The body of a robot's small screwdriver holds motor, bearing and nose in line. Datum is the bit's axis at the body's lower end, z up, x forward. From below come a nose with an M18 × 1 thread, 5 long, and a ball bearing 8 × 16 × 5 at z 11 to 16. From above comes a gear motor 22 mm in diameter and 104 long, whose lower face lies at z 42; a 3 mm lead sticks out of its +y side at z 125. An M12 cable socket screws in on top at x −2, y 20. A mounting plate lies at x −15, with M3 threads at y 14, z 81, 105 and 129. A lid on the +y side gives access to wires and to a set screw at z 34. Screw torque peaks at 0.3 N m, thrust is 14 N. Yearly need: 300.

The section is the same all the way up, so I extrude it in 6061, with the gently crowned front already in the shape, and saw it to 146 mm. A year takes only 44 m. It is 44 mm wide and 25 to 30 deep. Bores, threads and pocket are milled, and the outside is painted.

The motor's bore leaves 3 mm of wall at the side and 4 at the back. Two M3 set screws from the front hold the motor.

Beside it a pocket 12.5 mm deep and 118 long takes the wires; four M2 threads hold its lid. A hole in the pocket's floor reaches the set screw on the motor's shaft.

The motor goes in with its lead attached, so a slot runs 23 mm down from the top, just past the lead's level. The three mounting screws pass from front to back between motor and pocket, with their heads sunk.

CAD program (FreeCAD, mm):

```python
"""Spindle housing. z is up and x forward, but the origin isn't the datum: the bit's axis stands at x 86, y 0, and the lower end lies at z -67."""

import FreeCAD as App
import Part
from FreeCAD import Vector

PITCH = {1.4: 0.3, 2: 0.4, 2.5: 0.45, 3: 0.5, 4: 0.7, 5: 0.8, 6: 1, 8: 1.25, 10: 1.5, 12: 1, 18: 1, 40: 1.5}  # fine from M12 on


def corners(u, v, centre=(0, 0)):
    return [(centre[0] + a * u, centre[1] + b * v) for a, b in ((-1, -1), (1, -1), (1, 1), (-1, 1))]


BEARING_688 = (8, 16, 5)
N7 = -0.02
SPINDLE_BACK = 71
BIT_AXIS = (86, 0)
SOCKET_AXIS = (84, 20)
SPINDLE_SIDES = (-14, 30)
SPINDLE_FRONT = (96, 101)
SPINDLE_LEVELS = (-67, 79)
SPINDLE_SCREWS, SPINDLE_SET_SCREWS = [(14, 14), (14, 38), (14, 62)], [(0, 38), (0, 62)]
SPINDLE_SCREW_SEAT = 95
LID_SCREWS = corners(9, 66, (83.5, 4))
SPINDLE_POCKET, SPINDLE_POCKET_FLOOR = (75, 93, -54, 64, 5), 17.5
LEAD_LINER = (9, 11, 66.8, 71.8)  # bore, outside, from and to: it lines the hole under the socket
LEAD_SLOT = (81.5, 87.5, 6, 19, 2.5)
LEAD_SLOT_DEPTH = 23
HOLDER_SCREWS = (-33, -72)  # on the motor's flat, and as the bit's key
SPINDLE_MOTOR = (22, 104, 4, 12)  # diameter, length, shaft and its reach
# kind, diameter, up, top, depth, at
SPINDLE_CUTS = [
    ("ream", SPINDLE_MOTOR[0], "+Z", SPINDLE_LEVELS[1], SPINDLE_MOTOR[1], [BIT_AXIS]),
    ("tap", 12, "+Z", SPINDLE_LEVELS[1], 7, [SOCKET_AXIS]),
    ("sink", LEAD_LINER[1], "+Z", SPINDLE_LEVELS[1], 23, [SOCKET_AXIS]),
    ("tap", 18, "-Z", SPINDLE_LEVELS[0], 8, [BIT_AXIS]),
    ("ream", BEARING_688[1] + N7 / 2, "-Z", SPINDLE_LEVELS[0] + 11, 5, [BIT_AXIS]),
    ("drill", 14, "-Z", SPINDLE_LEVELS[0] + 16, 26, [BIT_AXIS]),
    ("sink", 6, "+X", SPINDLE_FRONT[1], SPINDLE_FRONT[1] - SPINDLE_SCREW_SEAT, SPINDLE_SCREWS),
    ("drill", 3.4, "+X", SPINDLE_SCREW_SEAT, SPINDLE_SCREW_SEAT - SPINDLE_BACK, SPINDLE_SCREWS),
    ("tap through", 3, "+X", SPINDLE_FRONT[1], 5, SPINDLE_SET_SCREWS),
    ("tap", 2, "+Y", SPINDLE_SIDES[1], 6, LID_SCREWS),
    ("drill", 6, "+Y", SPINDLE_POCKET_FLOOR, 12, [(BIT_AXIS[0], HOLDER_SCREWS[0])]),
]
WAYS = {"+X": Vector(1, 0, 0), "-X": Vector(-1, 0, 0), "+Y": Vector(0, 1, 0), "-Y": Vector(0, -1, 0), "+Z": Vector(0, 0, 1), "-Z": Vector(0, 0, -1)}


def spot(axis, level, at=(0, 0)):
    return Vector(*{"X": (level, *at), "Y": (at[0], level, at[1]), "Z": (*at, level)}[axis[-1]])


def cylinder(axis, d, start, end, at=(0, 0)):
    """A cylinder whose seam is turned clear of the holes that cross it."""
    base, way = spot(axis, start, at), WAYS[("+" if end > start else "-") + axis[-1]]
    return Part.makeCylinder(d / 2, abs(end - start), base, way).rotated(base, way, 17)


def bore(body, axis, d, start, end, at):
    for p in at:
        body = body.cut(cylinder(axis, d, start, end, p))
    return body.removeSplitter()


def tap_drill(d):
    return round(d - PITCH[d] + 0.001, 2 if d < 3 else 1)


def machine(body, cuts):
    for kind, d, up, top, depth, at in cuts:
        down = -1 if up[0] == "+" else 1
        body = bore(body, up, d, top, top + down * depth, at)
        if kind == "tap":
            body = bore(body, up, tap_drill(d), top, top + down * (depth + 3 * PITCH[d]), at)
    return body


def prism(axis, rectangle, start, end):
    """A block along the axis, with its four long edges rounded."""
    u0, u1, v0, v1, r = rectangle
    low, high = spot(axis, start, (u0, v0)), spot(axis, end, (u1, v1))
    size = high - low
    box = Part.makeBox(size.x, size.y, size.z, low)
    way = WAYS["+" + axis]
    long_edges = [e for e in box.Edges if abs((e.Vertexes[1].Point - e.Vertexes[0].Point).dot(way)) > 0.001]
    return box.makeFillet(r, long_edges)


(left, right), (edge, crown) = SPINDLE_SIDES, SPINDLE_FRONT
bottom, top = SPINDLE_LEVELS
back_and_sides = Part.makePolygon([
    Vector(edge, right, bottom),
    Vector(SPINDLE_BACK, right, bottom),
    Vector(SPINDLE_BACK, left, bottom),
    Vector(edge, left, bottom),
])
front = Part.Arc(Vector(edge, left, bottom), Vector(crown, (left + right) / 2, bottom), Vector(edge, right, bottom)).toShape()
housing = Part.Face(Part.Wire(back_and_sides.Edges + [front])).extrude(Vector(0, 0, top - bottom))
housing = housing.cut(prism("Y", SPINDLE_POCKET, SPINDLE_POCKET_FLOOR, right))
housing = housing.cut(prism("Z", LEAD_SLOT, top - LEAD_SLOT_DEPTH, top))
housing = machine(housing, SPINDLE_CUTS)

result = housing
Part.show(result)
```
